In a robot arm's joint, the motor's open rear needs a shield that carries the shaft's rear bearing, a brake solenoid and a round circuit board. Eight a year.

Datum: the housing's ledge, z to the rear.

- Housing: 70 mm bore; ledge inside it down to 60 mm. Two M2 threads on a 65 mm circle, at 20° and 190°.
- Bearing 15 × 24 × 5 mm, from z = -3 to 2. The shaft must float 0.1 mm endwise.
- Brake parts up to 26 mm across turn behind z = 3.
- Solenoid: foot on z = 3, 19 mm wide, from y = -13.6 outward; M2 screws at (±7.2, -16). Its pin takes 37 N sideways.
- Board: 49 mm across, front face at z = 13.5, M2 screws at (±21.5, 0).
- Motor leads pass at x = -17, y = 0; two flat cables, one on the other, pass at the +y edge.
- Sealed inside, warm.

Everything but the wire ways and the solenoid's gap is round, so the shield is turned from 6061-T6 and then notched, drilled and tapped.

A disc 3 mm thick and 69.96 mm across centres itself in the housing. Its hub reaches 3 mm forward, so the whole bearing is held without making the joint longer. The seat is 5.1 mm deep, which gives the 5 mm bearing its 0.1 mm of float against a 0.9 mm lip.

A ring, 39 mm inside and 47 mm outside, rises to z = 13.5 and carries the board. The brake turns freely within it. Two M2 threads in its rim hold the board, and a 20 mm gap makes room for the solenoid, whose screws go straight into the disc.

The motor's leads pass through an 11.8 × 4.4 mm slot, and the flat cables through a 10 mm notch in the edge. The housing's two threads aren't opposite each other, so the shield fits only one way and the wire ways always line up.

The part in CadQuery (millimetres):

```python
"""Large end shield. Screwed to the housing; carries the rear bearing, the brake solenoid, and the drive board on its rim."""

import math
import cadquery as cq

SLIP = 0.04  # off a spigot that slides into its bore
LEAD = 0.4  # lead-in chamfer
CLEAR = {2: 2.2}  # clearance holes, ISO 273
PITCH = {2: 0.4}

SHIELD_T = 3
ROTOR_FLOAT, SHIELD_SCREWS = 0.1, (20, 190)  # off the diameter, so that the shield fits one way only
ROTOR_BEARING = (15, 24, 5)
BOARD_Z = 13.5
BOARD_SCREW_R = 21.5
SOLENOID_SCREW, SOLENOID_FOOT = (7.2, -16), (19, 4.8, 1.2)
NOTCH_W = 10
LEAD_SLOT_X = -16.8
SIDES = (1, -1)

seat = 70  # gear unit, end shield and rear spigot
shield_pcd = seat - 5


def tap(spots, z, d, depth):
    """Blind threads of this depth; the core hole runs two pitches further."""
    core, end = round(d - PITCH[d], 1), depth + 2 * PITCH[d]
    tool = (
        cq.Workplane("XZ")
        .polyline([(0, 0), (d / 2, 0), (d / 2, -depth), (core / 2, -depth), (core / 2, -end), (0, -end - 0.3 * core)])
        .close()
        .revolve(360, (0, 0, 0), (0, 1, 0))
        .val()
    )
    return cq.Workplane("XY").pushPoints(spots).eachpoint(lambda loc: tool.moved(cq.Location((0, 0, z)) * loc))


brg, top, rim = ROTOR_BEARING[1] / 2, BOARD_Z, BOARD_SCREW_R
spigot = (seat - SLIP) / 2

shield = (
    cq.Workplane("XZ")
    .polyline([
        (brg, -3 + LEAD), (brg + LEAD, -3), (brg + 2.5, -3), (brg + 2.5, 0),
        (spigot - LEAD, 0), (spigot, LEAD), (spigot, SHIELD_T),
        (rim + 2, SHIELD_T), (rim + 2, top), (rim - 2, top), (rim - 2, SHIELD_T),
        (brg - 1.5, SHIELD_T), (brg - 1.5, 2 + ROTOR_FLOAT), (brg, 2 + ROTOR_FLOAT),
    ])
    .close()
    .revolve(360, (0, 0, 0), (0, 1, 0))
)

solenoid_gap = (
    cq.Workplane("XY")
    .box(SOLENOID_FOOT[0] + 1, seat / 2 - brg, top - SHIELD_T, centered=(True, False, False))
    .translate((0, -seat / 2, SHIELD_T))
)
shield = shield.cut(solenoid_gap)

notch = (  # the flat cables
    cq.Workplane("XY")
    .box(NOTCH_W, seat - rim - 3, SHIELD_T, centered=(True, False, False))
    .edges("|Z and <Y")
    .fillet(2.5)
    .translate((0, rim + 3, 0))
)
shield = shield.cut(notch)

lead_slot = cq.Workplane("XY").center(LEAD_SLOT_X, 0).slot2D(11.8, 4.4, 90).extrude(SHIELD_T)  # the motor's leads
shield = shield.cut(lead_slot)

shield_screws = [
    (shield_pcd / 2 * math.cos(math.radians(a)), shield_pcd / 2 * math.sin(math.radians(a))) for a in SHIELD_SCREWS
]
shield = shield.cut(cq.Workplane("XY").pushPoints(shield_screws).circle(CLEAR[2] / 2).extrude(SHIELD_T))

solenoid_screws = [(s * SOLENOID_SCREW[0], SOLENOID_SCREW[1]) for s in SIDES]
shield = shield.cut(cq.Workplane("XY").pushPoints(solenoid_screws).circle(1).extrude(SHIELD_T))

for s in SIDES:
    shield = shield.cut(tap([(s * BOARD_SCREW_R, 0)], top, 2, 5.2))

result = shield
```
